Hollow steel posts, 2,085 mm high, are welded together from two bars and two side plates. The space inside measures 22 mm between the side plates and 75 mm between the bars. At three heights in each post something must keep the four walls at these distances while they are joined, and hold the section's shape afterwards. Weld metal can stand in the corners. The posts go through a furnace at 600 °C, so air has to pass from one end to the other. No cable runs inside. Sixty are needed a year.

A flat plate of 22 × 75 mm touches all four walls, so it works as a gauge during welding and as a rib afterwards. I cut it by laser from 10 mm S235, which welds to the walls without trouble. The thickness also lets it stand square on its own edge while the second side plate is brought up.

Its four corners are snipped by 5 mm. Without that, a weld bead in a corner would hold the plate off the walls and the distances would be wrong. The same snips leave four openings for the air, so the rib needs no hole of its own.

The part in FreeCAD (millimetres):

```python
"""Post rib."""

import FreeCAD as App
import Part
from FreeCAD import Vector

BAR_W = 50
SIDE_W = 75
SIDE_T = 10
SIDE_INSET = 4
RIB_W = BAR_W - 2 * (SIDE_INSET + SIDE_T)
RIB_SNIPE = 5


rib = Part.makeBox(RIB_W, SIDE_W, SIDE_T, Vector(-RIB_W / 2, -SIDE_W / 2, 0))
upright = [e for e in rib.Edges if e.BoundBox.ZLength > SIDE_T / 2]
rib = rib.makeChamfer(RIB_SNIPE, upright)  # clears the welds and vents the post

result = rib
Part.show(result)
```
